Inside a robot's forearm, a hollow shaft carries torque from a gear wheel at the elbow to a reducer at the front: 63 N m at peak, at 1,400 rpm. Distances count from its rear end. The wheel's 50 mm hub covers 0 to 22 mm, and a ball bearing of 50 mm bore follows to 38 mm. The reducer's input has a plain bore of 50.5 mm from 986 to 1,019 mm, then an internal involute spline of module 1 for a 50 mm shaft, up to a shoulder at 1,057 mm. A second shaft, 35 mm across, runs through ours at its own speed. Grease from the wrist must not pass the plain bore into the forearm. The aluminium housing grows and shrinks a few tenths of a millimetre against the shaft. We build 400 a year.

Torque hardly matters here. At the spline's relief, 45.4 mm outside and 39 inside, 63 N m gives 63,000 / 8,370 = 7.5 N/mm². The neighbours set the size: 50 mm outside, and a 39 mm bore that clears the inner shaft by 2 mm all round. As a tube on a 1 m span it whirls at about 7,500 rpm, far above 1,400.

I start from bright C45 tube and grind it in three steps: 50.03 mm under the wheel for a press fit, 50.00 under the bearing, and 49.97 beyond, so that the bearing slides on from the front. A low key backs up the press fit, because its seat is only 2.5 mm deep and leaves 3 mm of wall.

The front 44 mm carries 48 spline teeth, which slide as the housing grows. The shaft ends 1 mm short of the shoulder. Behind the spline, a 45.6 mm groove holds an O-ring of 3 mm cord, squeezed to 2.45 mm in the plain bore.

CAD program (CadQuery, mm):

```python
"""J4 shaft. Its rear end lies at z = -88, and z points to the front: add 88 for distances from the rear end."""

from math import acos, cos, degrees, pi, radians, sin, tan
import cadquery as cq

SPLINE_PLAY = 0.03  # off each tooth of a spline
KEY_WIDTH, KEY_LENGTH, KEY_SUNK = 6, 18, 2.5  # DIN 6885-3, for thin tubes; it backs up a press fit
NOSE = 973
D, BORE = 50, 39
START, END = -88, NOSE - 5
SEAT, JOURNAL, KEY = -66, -50, -76
SPLINE = 44
CHAMFER = 1.5
SPLINE_MODULE = 1
HOB_ROOM = 14


def polar(r, angle):
    return r * cos(radians(angle)), r * sin(radians(angle))


def groove(d, start, width, radius):
    """The ring that a groove takes out, its bottom corners rounded."""
    r, end = d / 2, start + width
    return (
        cq.Workplane("XZ")
        .moveTo(r + 10, start)
        .lineTo(r + radius, start)
        .tangentArcPoint((r, start + radius), relative=False)
        .lineTo(r, end - radius)
        .tangentArcPoint((r + radius, end), relative=False)
        .lineTo(r + 10, end)
        .close()
        .revolve(360, (0, 0, 0), (0, 1, 0))
    )


def half_tooth(module, teeth, r, thinned):
    """Half the angle that a 20 degree involute tooth takes at radius r."""
    base, involute = module * teeth / 2 * cos(radians(20)), lambda a: tan(a) - a
    return degrees((pi / 2 - thinned / module) / teeth + involute(radians(20)) - involute(acos(min(1, base / r))))


def tooth_gaps(module, teeth, start, end, thinned):
    """The gaps between spur teeth, one of the teeth on +x."""
    pitch = module * teeth / 2
    root, tip = pitch - 1.25 * module, pitch + 1.1 * module
    flank = [polar(r, 180 / teeth - half_tooth(module, teeth, r, thinned)) for r in (root, (root + tip) / 2, tip)]
    other = [(x, -y) for x, y in flank]
    gap = (
        cq.Workplane("XY", origin=(0, 0, start))
        .moveTo(*flank[0])
        .threePointArc(flank[1], flank[2])
        .lineTo(*other[2])
        .threePointArc(other[1], other[0])
        .close()
        .extrude(end - start)
        .val()
    )
    return cq.Compound.makeCompound(
        [gap.rotate((0, 0, 0), (0, 0, 1), (k + 0.5) * 360 / teeth) for k in range(teeth)]
    )


# 0.03 over size under its wheel, true under its bearings, 0.03 under beyond them
wheel_r, bearing_r, front_r = (D + 0.03) / 2, D / 2, (D - 0.03) / 2
shaft = (
    cq.Workplane("XZ")
    .polyline([
        (BORE / 2, START),
        (wheel_r - CHAMFER, START),
        (wheel_r, START + CHAMFER),
        (wheel_r, SEAT),
        (bearing_r, SEAT),
        (bearing_r, JOURNAL),
        (front_r, JOURNAL),
        (front_r, END - CHAMFER),
        (front_r - CHAMFER, END),
        (BORE / 2, END),
    ])
    .close()
    .revolve(360, (0, 0, 0), (0, 1, 0))
)

spline_start = END - SPLINE
spline_relief = groove(D - 4.6 * SPLINE_MODULE, spline_start - HOB_ROOM, HOB_ROOM + 3, 3)
ring_groove = groove(45.6, NOSE - 71, 4, 1)

keyseat = (
    cq.Workplane(cq.Plane(origin=(D / 2 - KEY_SUNK, 0, KEY), xDir=(0, 0, 1), normal=(1, 0, 0)))
    .slot2D(KEY_LENGTH, KEY_WIDTH)
    .extrude(KEY_SUNK + 1)
)

spline_teeth = round(D / SPLINE_MODULE) - 2
spline_gaps = tooth_gaps(SPLINE_MODULE, spline_teeth, spline_start, END, SPLINE_PLAY)

result = shaft.cut(spline_relief).cut(keyseat).cut(ring_groove).cut(spline_gaps)
```
